Vapour bottles hang in a bay on the left wall of an instrument, behind a door. This part is the bay's floor and rear, and carries the door. Datum: x outward from the wall, y from the front, z from the bench; mm.
- Wall: M4 studs, 8.5 long, at (y,z) (28,32.5), (164.5,32.5), (301,32.5), (352.5,59), (352.5,178), (352.5,297). The studs also earth tray and door, as the bay has 120 V sockets. A plug at (352.5,235) needs 22 of height.
- Door, 2 kg: outside x=79, front y=0, corner radius 25; front sheet's inside y=1.5, foot z=19, roof's underside z=359.5.
- Hinge: pin (x,y) (76.9,364); leaf's back y=367, ten M3 at x=66.9, z=34.5 upward, pitch 34.2. The door must stop at 190°.
- Rear (x,z): 50 mm fan (36.5,326), holes 40 square, fingers kept out; 28 mm grommet (38,277).
- Door catch: M3 at x=62, y=42.5/79.5; its lead passes down at (66,61).
- 40 a year.

Floor and rear wall come from one sheet of 1.5 mm DC01, laser cut, bent and powder coated. The hinge's pull then passes round a bend and not through a joint. Patches under the stud nuts and the hinge's screws are masked from the paint, so that the wall's studs earth the tray. The hinge alone is no safe earth for the door: a braid must join door and tray, held under one of the stud nuts.

Both have flanges 27 mm wide against the instrument's wall, mitred where they meet, with 5 mm holes for the M4 studs. The upright flange is notched 22 mm high for the plug.

The floor follows the door's outline and lies 0.5 mm under its foot, so the shut door needs no sill. Behind the door's front a 19 mm lip stiffens the floor's edge, 0.5 mm clear of the door. A flange at the top ends 1 mm below the roof.

The rear wall stops at x=74. At 190° the door's side meets that edge along its whole height, which spreads the knock but doesn't spare the hinge: the edge lies only 5 mm from the pin, so 10 N at the door's front, 364 mm out, pulls on the hinge with about 730 N. The first door is to be flung open by hand; if its hinge bends, one with thicker leaves must take its place and pass the same test, with pin, screws and the wall's edge set out to suit.

The fan's grille is cut into the sheet as two hexagonal rings, parted by webs. Their openings are under 6 mm wide, too narrow for a finger.

CAD program (build123d, mm):

```python
"""Source tray. Floor and rear wall of the bay, with mitred flanges against the left wall.
At the end of the hinge's swing the door meets the rear wall's edge along its whole height.
Here x runs from the wall into the instrument, so the brief's x are negative."""

from collections import namedtuple
from math import cos, radians, sin, tan
from build123d import *

X, Y, Z = Vector(1, 0, 0), Vector(0, 1, 0), Vector(0, 0, 1)
CUT = Mode.SUBTRACT
CLEAR = {2.5: 2.9, 3: 3.4, 4: 4.5, 5: 5.5, 6: 6.6}
WIDE = {3: 3.8, 4: 5}  # clearance holes that meet their nut across a bend
CLINCH_HOLE = {3: 4.2, 4: 5.4, 6: 8.7}
SHEET, BEND = 1.5, 1.5
FOLD = SHEET + BEND
BAY = 79
UNDERSIDE = 17
CORNER = 25
FLOOR = UNDERSIDE + SHEET
TOP_FLANGE_END = 349
SILL_Z, LEFT_SILL_Y = 32.5, (28, 164.5, 301)
RIGHT_SILL_Y = (45, 173, 301)
POST_Y, POST_Z = 352.5, (59, 178, 297)
FAN = 50
FAN_HOLES = 40
GRILLE_RINGS, GRILLE_WEB = ((21.3, 15.6), (12.3, 6.9)), 4.5
DOOR_SWING = 190
TRAY_REAR = 368.5
TRAY_TOP = 358.5
TRAY_LIP = 19
TRAY_FLANGE = 27
LEAF = 1.2
KNUCKLE = 6
HINGE_FOOT = 21
HINGE = Vector(-BAY + SHEET + LEAF / 2, TRAY_REAR - SHEET - KNUCKLE / 2, HINGE_FOOT)
PAST_FLAT = radians(DOOR_SWING - 180)
DOOR_STOP_X = HINGE.X + (HINGE.X + BAY) / cos(PAST_FLAT) + (TRAY_REAR - HINGE.Y) * tan(PAST_FLAT)
LEAF_HOLE_OUT, LEAF_HOLES = 10, [13.5 + 34.2 * k for k in range(10)]
HINGE_SCREWS = [(HINGE.X + LEAF_HOLE_OUT, HINGE_FOOT + z) for z in LEAF_HOLES]
BAY_FAN, GROMMET_AT, GROMMET_HOLE = (-36.5, 326), (-38, 277), 28
FAN_JACK = (POST_Y, 235)
JACK_NOTCH = 22
CATCH_AT = (-62, 61)
CATCH_HOLES = 37
Port = namedtuple("Port", "at out row")
CATCH_LEAD = Port(Vector(-4, 3, -SHEET - 1.2), Y, X)


def on(point, way, across=None):
    """A place whose z points along way."""
    across = across or (Y if abs(way.X) > 0.9 else X)
    return Plane(point, across - way * across.dot(way), way).location


def corners(wide, high, centre=(0, 0)):
    return [(centre[0] + u * wide / 2, centre[1] + v * high / 2) for u in (-1, 1) for v in (-1, 1)]


def at_x(x, places):
    return [Vector(x, y, z) for y, z in places]


def at_y(y, places):
    return [Vector(x, y, z) for x, z in places]


def at_z(z, places):
    return [Vector(x, y, z) for x, y in places]


def outline(*points):
    """A polygon; a third number rounds that corner."""
    with BuildSketch() as sketch:
        Polygon(*[p[:2] for p in points], align=None)
        for u, v, radius in (p for p in points if len(p) == 3):
            fillet(sketch.vertices().sort_by_distance((u, v, 0))[0], radius)
    return sketch.sketch


def oblong(wide, high, radius=0, centre=(0, 0)):
    with BuildSketch() as sketch:
        with Locations(centre):
            RectangleRounded(wide, high, radius) if radius else Rectangle(wide, high)
    return sketch.sketch


def pad(sketch, start, end, plane=Plane.XY, mode=Mode.ADD):
    """Extrudes a sketch between two heights over a plane."""
    extrude(plane.offset(start) * sketch, end - start, dir=plane.z_dir, mode=mode)


def rod(points, way, d, length, mode=Mode.ADD):
    with Locations(*[on(p, way) for p in points]):
        Cylinder(d / 2, length, align=(Align.CENTER, Align.CENTER, Align.MIN), mode=mode)


def drill(points, way, d, depth=SHEET):
    rod(points, way, d, depth, CUT)


def fold(start, end, out, up, leg, angle=90, radius=BEND, mitre=(0, 0), corner=2, thick=SHEET):
    """Bends the edge start-end of a panel that runs toward out, round toward up, and adds a flat leg.
    The edge lies on the outside of the bend; mitre shortens the leg's far edge at each end."""
    start, along = Vector(start), Vector(end) - Vector(start)
    axis = Axis(start + up * (radius + thick), out.cross(up))
    edge_face = Plane(start, along, along.cross(up))
    revolve(edge_face * oblong(along.length, thick, centre=(along.length / 2, thick / 2)), axis, angle)
    if leg:
        c, s = cos(radians(angle)), sin(radians(angle))
        onward, inward = out * c + up * s, up * c - out * s
        face = Plane(axis.position - inward * (radius + thick / 2), along, along.cross(onward))
        rounding = (corner,) if corner else ()
        flat = outline((0, 0), (along.length, 0), (along.length - mitre[1], leg, *rounding), (mitre[0], leg, *rounding))
        pad(flat, -thick / 2, thick / 2, face)


POSTS = [(POST_Y, z) for z in POST_Z]
LEFT_SILL, RIGHT_SILL = ([(y, SILL_Z) for y in row] for row in (LEFT_SILL_Y, RIGHT_SILL_Y))
CATCH_SCREWS = [(CATCH_AT[0], CATCH_AT[1] + side * CATCH_HOLES / 2) for side in (-1, 1)]


def grille(centre):
    """Two hexagonal rings of openings, parted by three webs."""
    with BuildSketch() as sketch:
        with Locations(centre):
            for outer, inner in GRILLE_RINGS:
                RegularPolygon(outer, 6, major_radius=False)
                RegularPolygon(inner, 6, major_radius=False, mode=CUT)
            with PolarLocations(FAN / 3, 3):
                Rectangle(FAN / 2, GRILLE_WEB, mode=CUT)
    return sketch.sketch


wall, rear, front = -FOLD, TRAY_REAR - FOLD, 2 + FOLD
hinge_side, nose = DOOR_STOP_X, CORNER - BAY
foot, head, leg = UNDERSIDE + FOLD, TRAY_TOP - FOLD, TRAY_FLANGE - FOLD
with BuildPart() as tray:
    pad(outline((wall, front), (wall, rear), (-BAY, rear, 1), (-BAY, 0, CORNER - 0.5), (nose, 0), (nose, front + SHEET),
                (nose + SHEET, front + SHEET), (nose + SHEET, front)), UNDERSIDE, FLOOR)
    fold((nose + SHEET, front, UNDERSIDE), (wall - 1, front, UNDERSIDE), -Y, Z, TRAY_LIP - FOLD)
    fold((wall, front + 1, UNDERSIDE), (wall, rear - 0.5, UNDERSIDE), X, Z, leg, mitre=(3, leg), corner=1)
    fold((hinge_side, rear, UNDERSIDE), (wall, rear, UNDERSIDE), Y, Z, head - foot, corner=0)
    fold((hinge_side, TRAY_REAR, head), (wall - 1, TRAY_REAR, head), Z, -Y, rear - TOP_FLANGE_END)
    fold((wall, TRAY_REAR, foot + 0.5), (wall, TRAY_REAR, head - 1), X, -Y, leg, mitre=(leg, 0), corner=3)
    edge, half = TRAY_REAR - TRAY_FLANGE, JACK_NOTCH / 2
    notch = [(edge - FOLD, JACK_NOTCH), (edge, JACK_NOTCH), (edge, half, 3), (FAN_JACK[0] + 7, half, 2)]
    pad(outline(*[(y, FAN_JACK[1] - side * z, *corner) for side in (1, -1) for y, z, *corner in notch[::side]]), -SHEET, 0, Plane.YZ, CUT)
    drill(at_x(0, LEFT_SILL + POSTS), -X, WIDE[4])
    pad(grille(BAY_FAN), -TRAY_REAR, SHEET - TRAY_REAR, Plane.XZ, CUT)
    drill(at_y(TRAY_REAR, corners(FAN_HOLES, FAN_HOLES, BAY_FAN)), -Y, CLEAR[3])
    drill(at_y(TRAY_REAR, [GROMMET_AT]), -Y, GROMMET_HOLE)
    drill(at_y(TRAY_REAR, HINGE_SCREWS), -Y, WIDE[3])
    drill(at_z(UNDERSIDE, CATCH_SCREWS), Z, CLINCH_HOLE[3])
    drill([(CATCH_AT[0] + CATCH_LEAD.at.X, CATCH_AT[1], UNDERSIDE)], Z, 6.5)

result = tray.part
```
